Rotor arms plug in electrically as they slide onto a cross shaft. This part holds the three socket contacts in the shaft's end. Datum: the shaft's end face and axis, outward positive, y across.

- Shaft bore 27 mm. An M4 bolt crosses it along y at -9.
- Sockets: 5.5 mm across, 14 long, mouths at +14. Power at x 5.3, y ±3.4; signal at x -5.3, y 0. Their leads, up to 3.5 mm thick, run inward.
- The arm's plugs sit in a recess 21 mm across, with a flat at y 8.7 and its floor at +14.3. It starts just outside the shaft.

Wrong mating must be impossible. Plugging in pushes with about 60 N. Each power contact carries 30 A in hover and 55 A briefly. Four per aircraft, 240 a year.

The contacts need an insulating body with three stepped bores, which printing in ASA gives without a mould.

The nose is 20.4 mm across with a flat 8.4 from the axis. That leaves 0.3 mm all round in the recess, and the flat lets it enter one way only. A small chamfer leads it in.

Each contact sits in a 5.7 mm bore, 14 deep. Behind it the bore narrows to 4 mm: the lead passes, but the contact cannot be pushed through. Epoxy round the contact holds it when the arm is pulled off: even 60 N on one contact is only 0.25 MPa. The wall between the two power bores is 1.1 mm.

Inside the shaft the body widens to a 26.7 mm skirt, hollow so that the leads can spread. The M4 bolt passes through 4.3 mm holes in it. With 60 N on two walls of 1.3 mm, it bears with about 6 MPa, so the push does not rest on glue.

It is printed nose down. The step out to the skirt slopes at 45 degrees and carries itself, except over the flat: there a level ledge up to 1.8 mm deep needs a support.

The part in build123d (millimetres):

```python
"""Contact carrier. Its z is the distance from the aircraft's middle: the shaft's end face is at z = 150. The M4 bolt across the shaft passes through its skirt."""

from build123d import *

SHAFT_D = 30
SHAFT_WALL = 1.5
SOCKET_BOLT_X = 141
MATE_X = 164
CARRIER_FROM = 136
NOSE_D = 20.4
KEY_FLAT = 8.4
CONTACT_D = 5.5
SOCKET_CONTACT_L = 14
CONTACTS = {1: (5.3, 3.4), -1: (5.3, -3.4), 0: (-5.3, 0)}  # plus, minus and signal; their leads clear the M4 bolt


def turned(profile):
    """A round piece from its half section (radius, z)."""
    with BuildPart() as part:
        with BuildSketch(Plane.XZ):
            Polygon(*profile, align=None)
        revolve(axis=Axis.Z)
    return part.part


def keyed_nose(play=0.0):
    """The section by which the nose finds the arm's recess; its flat lets them mate one way only."""
    with BuildSketch() as sketch:
        Circle(NOSE_D / 2 + play)
        with Locations((0, KEY_FLAT + play)):
            Rectangle(NOSE_D, NOSE_D, align=(Align.CENTER, Align.MIN), mode=Mode.SUBTRACT)
    return sketch.sketch


seat, nose, skirt = SHAFT_D / 2 - SHAFT_WALL - 0.15, NOSE_D / 2, SOCKET_BOLT_X + 4
bore = turned([(0, 0), (CONTACT_D / 2 + 0.1, 0), (CONTACT_D / 2 + 0.1, -SOCKET_CONTACT_L), (2, -SOCKET_CONTACT_L - 1), (2, skirt - MATE_X), (0, skirt - MATE_X)])
with BuildPart() as part:
    add(turned([(seat - 1.3, CARRIER_FROM), (seat, CARRIER_FROM), (seat, skirt), (nose, skirt + seat - nose), (0, skirt + seat - nose), (0, skirt + 2), (seat - 3.3, skirt + 2), (seat - 1.3, skirt)]))
    extrude(Plane.XY.offset(MATE_X) * keyed_nose(), MATE_X - skirt - 2, dir=(0, 0, -1))
    chamfer(part.edges().group_by(Axis.Z)[-1], 0.6)
    with Locations([(x, y, MATE_X) for x, y in CONTACTS.values()]):
        add(bore, mode=Mode.SUBTRACT)
    with Locations((0, 0, SOCKET_BOLT_X)):
        Cylinder(2.15, SHAFT_D, rotation=(90, 0, 0), mode=Mode.SUBTRACT)

result = part.part
```
